A cable bundle, 12.6 mm across, runs down the turning axis of a robot's base and twists by ±170°. Round it spins the reducer's hollow shaft, at up to 4,200 rpm. Please design the guard between them.

Heights are from the reducer's upper face, on that axis. The shaft has a 36 mm bore and reaches from just below 0 to −78. Above 0 the shoulder, which turns with the guard, has a recess 52 mm across and 3 mm deep, then a 36 mm hole up to 15, where the bundle bends away sideways. Below the shaft, a steel motor plate lies between −80 and −86, with its edge 22 mm from the axis. The bundle must touch neither the shaft nor any of these edges. The reducer's face closes the recess from below. Dry, indoors; 800 a year.

Acetal is slippery and has no hard edge to cut insulation, and a plain round guard is turned from bar in that material.

The tube is 33 mm outside, 1.5 mm clear of the spinning shaft all round. A 28 mm bore leaves a wall of 2.5 mm and more than twice the bundle's width, so the wires can twist freely.

It hangs 92 mm down. That takes it past the shaft and 6 mm below the motor plate, whose edge stays 5.5 mm from the tube. Upward, a neck ends at 16 mm, 1 mm above the shoulder's hole, so the bundle bends over plastic and not over the casting. That mouth is eased by 1.5 mm, the lower one by 0.5 mm.

A collar 3 mm high presses into the 52 mm recess with 0.09 mm of interference. The reducer then traps it, so it needs no screws.

The part in OpenSCAD (millimetres):

```openscad
// J1 sleeve.

$fn = 96;

LEAD_IN = 0.5;

bore = 28;
tube = 33;
collar = 52;
height = 3;
length = 92;
neck = 13;

// It keeps the wires off the shaft and the edges round them. The collar stands on z = 0.
module sleeve_profile() {
    r = bore / 2;
    rc = collar / 2 + 0.045;
    top = height + neck;
    polygon([
        [r + 1.5, top],
        [tube / 2, top],
        [tube / 2, height],
        [rc - LEAD_IN, height],
        [rc, height - LEAD_IN],
        [rc, 0],
        [tube / 2, 0],
        [tube / 2, -length],
        [r + LEAD_IN, -length],
        [r, LEAD_IN - length],
        [r, top - 1.5]
    ]);
}

rotate_extrude() sleeve_profile();
```
